We need 4,000 bodies a year for the driven wheels of an 11.5 kg robotic mower. Taking the outer end of the aluminium hub as datum, the hub is a hexagon 22.225 mm across flats reaching 16 mm inboard, with an M4 screw and a 12 mm washer on its end, and a rubber tyre 22.5 mm wide with 44 lugs sits on a 196 mm diameter from 18 mm inboard to 4.5 mm outboard. The wheel carries up to 113 N and 6.5 N m in wet grass, the tyre must not creep round it, and its outside should be smooth, shed grass and stay within 10 mm outboard of the datum, with the screw hidden under a flush 25 mm rubber plug.

A flat outside and an open inside suit a simple two-part mould. Glass-filled nylon is stiff enough for thin sections and takes the hub's pressure.

The outer face is a 3.5 mm disc of 206 mm, 8 mm outboard of the hub's end. It covers the tyre's side and gives it an edge to sit against. Behind it, twelve 2 mm spokes tie the rim to the centre.

The hexagon socket has 0.05 mm of room at each flat at its bottom and opens by 0.6 degrees a side, which frees the mould's core and lets the wheel slide off. A 3 mm web at its end lies between hub and washer.

Eleven ribs on the rim, 5 mm wide and 2 high, hold the tyre from turning. At 6.5 N m each takes only 6 N. A small notch beside the plug's pocket lets a screwdriver lift the plug.

The part in CadQuery (millimetres):

```python
"""Wheel disc. Flat outside; inside, a keyed rim for the tyre, spokes and a hexagon socket for the hub.

The origin is on the axle at the tyre's inboard side, 18 inboard of the hub's outer end; z points outboard."""

import math
import cadquery as cq

DRAFT = 1
RIB_DRAFT = 0.6
M4_CLEAR = 4.5
WHEEL_W = 26
WHEEL_X = 170
DISC_D = 206
DISC_T = 3.5
RIM_D = 196
LUGS = 44
SPOKES = 12
HUB_AF = 22.225
HUB_L = 16
PLUG_D = 25
PRY_NOTCH = (4, 2, 2.8)  # beside the plug: width, reach, depth
TYRE_KEYS, TYRE_KEY = LUGS // 4, (5, 2)  # ribs on the rim that drive the tyre: width, height
PAD_X = 152
HUB_Z = 20


def slope(height, angle=DRAFT):
    return abs(height) * math.tan(math.radians(angle))


def polar(r, angle):
    return r * math.cos(math.radians(angle)), r * math.sin(math.radians(angle))


def post(root, tip, d, draft=DRAFT):
    """A drafted boss on the axle that stands from the height root to the height tip, where it is d across."""
    cone = cq.Solid.makeCone(
        d / 2 + slope(tip - root, draft), d / 2, abs(tip - root), cq.Vector(0, 0, root), cq.Vector(0, 0, tip - root)
    )
    return cq.Workplane(obj=cone)


def rib(a, b, root, tip, t, draft=RIB_DRAFT):
    """A drafted rib from a to b in plan, t thick at its tip."""
    (ax, ay), (bx, by) = a, b
    length, grow = math.hypot(bx - ax, by - ay), 2 * slope(tip - root, draft)
    plane = cq.Plane(origin=((ax + bx) / 2, (ay + by) / 2, root), xDir=(bx - ax, by - ay, 0), normal=(0, 0, 1))
    return (
        cq.Workplane(plane)
        .rect(length + grow, t + grow)
        .workplane(offset=tip - root)
        .rect(length, t)
        .loft(ruled=True)
    )


def turned(profile):
    """A solid of revolution about z from (diameter, z) corners."""
    return cq.Workplane("XZ").polyline([(d / 2, z) for d, z in profile]).close().revolve(360, (0, 0, 0), (0, 1, 0))


def tyre_keys(root, tip):
    """The ribs on the rim, one under every fourth lug."""
    angles = [k * 360 / TYRE_KEYS - 90 for k in range(TYRE_KEYS)]
    return [rib(polar(RIM_D / 2 - 1.5, a), polar(RIM_D / 2 + TYRE_KEY[1], a), root, tip, TYRE_KEY[0]) for a in angles]


HUB_CORNER = HUB_AF / math.cos(math.radians(30))

back, seat = WHEEL_W - DISC_T, PAD_X + HUB_Z + HUB_L - WHEEL_X

disc = post(back, WHEEL_W, DISC_D - 0.1).faces(">Z").edges().fillet(1.2)
disc = disc.union(turned([(RIM_D - 7, back), (RIM_D, back), (RIM_D - 0.5, 0.6), (RIM_D - 1.7, 0), (RIM_D - 6.4, 0)]))
for key in tyre_keys(back, 1):
    disc = disc.union(key)
disc = disc.union(turned([(110, back), (115, back), (114.6, 8), (110.4, 8)]))
for a in range(0, 360, 360 // SPOKES):
    disc = disc.union(rib(polar(15, a), polar(RIM_D / 2 - 2, a), back, 5, 2))
disc = disc.union(post(back, seat - HUB_L + 0.5, HUB_CORNER + 5.4, RIB_DRAFT))

socket = (
    cq.Workplane("XY", origin=(0, 0, seat - HUB_L))
    .polygon(6, (HUB_AF + 0.1 + 2 * slope(HUB_L, RIB_DRAFT)) / math.cos(math.radians(30)))
    .extrude(HUB_L, taper=RIB_DRAFT)
)
screw_hole = cq.Workplane("XY", origin=(0, 0, seat)).circle(M4_CLEAR / 2).extrude(WHEEL_W - seat)
plug_seat = post(WHEEL_W, seat + 3, PLUG_D - 0.1, RIB_DRAFT)
pry_notch = rib((0, 0), (0, PLUG_D / 2 + PRY_NOTCH[1]), WHEEL_W, WHEEL_W - PRY_NOTCH[2], PRY_NOTCH[0], DRAFT)

result = disc.cut(socket).cut(screw_hole).cut(plug_seat).cut(pry_notch)
```
